- Job: crosses a flat bell shape at right angles, so that a model locomotive's bell looks round from every side.
- Datum: the boiler's top surface, under the bell's centre.
- The flat bell is part of a 1.5 mm thick frame. Its lip is 8 mm wide at a height of 2.3 mm. It narrows to under 4 mm at about 8 mm, where a 2 mm wide stem begins.
- The flat bell is slotted from below up to 5.0 mm, 1.42 mm wide.
- The frame's yoke crosses above, with its underside at 9.6 mm.
- This part goes in from below, before the frame is set on the boiler.
- Load: none but fitting by hand, without glue.
- Indoor use.
- One a train, 50,000 a year.

To look round, the part repeats the flat bell's curve: an 8 mm lip at a height of 2.3 mm, drawn in towards the shoulders. It is 1.5 mm plywood, cut by laser.

The frame is slotted up to 5.0 mm, so this piece is slotted from 5.0 mm upwards, 1.42 mm wide. It slides up until the two slots meet, and the 0.08 mm squeeze holds it. The 2.7 mm of solid wood below the slot joins the two halves.

The top is cut off at 7.8 mm, below the stem. If the 2 mm stem were repeated too, the slot would leave slivers of only 0.29 mm beside it. As cut, the two prongs are still about 1.1 mm wide at their tips, and the top stays 1.8 mm under the yoke.

The model, in CadQuery:

```python
"""Bell."""

import cadquery as cq

T = 1.5  # set to each batch's measured thickness
GRIP = 0.08  # the slot is this much narrower than the sheet is thick; a test cut in each batch sets the kerf for it
BELL_LAP = 5

bell_half = [(4, 2.3), (2.4, 4.3), (1.9, 8), (1, 8.3), (1, 9)]

piece = (
    cq.Workplane("XY")
    .polyline(bell_half + [(-x, y) for x, y in reversed(bell_half)])
    .close()
    .extrude(T)
)
piece = piece.edges("|Z").edges(cq.selectors.BoxSelector((-3, 4.2, 0), (3, 4.4, T))).fillet(3)
piece = piece.edges("|Z").edges(cq.selectors.BoxSelector((-3, 7.9, 0), (3, 8.1, T))).fillet(1)

window = cq.Workplane("XY").center(0, (7.8 + 10) / 2).rect(4, 10 - 7.8).extrude(T)

# One notch of a cross-halving joint
lap = cq.Workplane("XY").center(0, (BELL_LAP + 10) / 2).rect(T - GRIP, 10 - BELL_LAP).extrude(T)

result = piece.cut(window).cut(lap)
```
